The electronics of a benchtop laboratory robot lie behind a beam high in its upright, and technicians reach them from the rear through an opening 260 mm wide. The piece that closes it is screwed to M3 threads at x ±134 from the middle, 295 and 385 mm above the bench; below, the next panel ends at 275.2, the machine's top is at 401, and the rear is flat out to x ±153. The machine draws up to 41 W, of which pumps, air valve and light take 14 W elsewhere; the heat of the rest, 27 W at most, must find its way out without a fan. Fingers must stay out, and 60 are made a year.

For a flat opening a flat sheet is enough: 1.2 mm DC01 steel, laser-cut and powder coated, with no bend at all. It is 284 mm wide and overlaps the opening by 12 mm at each side, where the four screws sit. Its lower edge leaves 0.5 mm to the panel below, which takes up the coats; its upper edge is level with the machine's top.

The vents cost only laser time. There are 30 upright slots of 30 x 4 mm in two rows, 62 mm apart in height, so cool air can enter low and warm air leave high. Together they open 30 x 117 = 3,500 mm². Four millimetres keep fingers out.

Most of the heat still has to leave through the metal walls, as so little height drives only a slow draught. The temperature inside is to be tested at full load.

The part in CadQuery (millimetres):

```python
"""Rear cover, drawn lying flat: x runs from the machine's middle, y up from the bench."""

import cadquery as cq

CLEARANCE = {2: 2.4, 2.5: 2.9, 3: 3.4, 4: 4.5, 5: 5.5, 6: 6.6}
TOWER_Z = 401
RECESS_W, RECESS_Z = 260, 274
PANEL_T = 1.2
PANEL_W = 284
FRAME_T = 8
FRAME_X = RECESS_W / 2 + FRAME_T / 2
REAR_SCREW_ZS = (295, 385)


def mid(span):
    return sum(span) / 2


low = RECESS_Z + PANEL_T + 0.5
cover = (
    cq.Workplane("XY")
    .center(0, mid((low, TOWER_Z)))
    .rect(PANEL_W, TOWER_Z - low)
    .extrude(PANEL_T)
    .edges("|Z")
    .fillet(2)
)
cover = (
    cover.faces(">Z")
    .workplane(origin=(0, 0, PANEL_T))
    .pushPoints([(s * FRAME_X, z) for s in (-1, 1) for z in REAR_SCREW_ZS])
    .hole(CLEARANCE[3])
)
vents = (
    cq.Workplane("XY", origin=(0, mid(REAR_SCREW_ZS), 0))
    .rarray(12, 62, 15, 2)
    .slot2D(30, 4, 90)
    .extrude(PANEL_T)
)

result = cover.cut(vents)
```
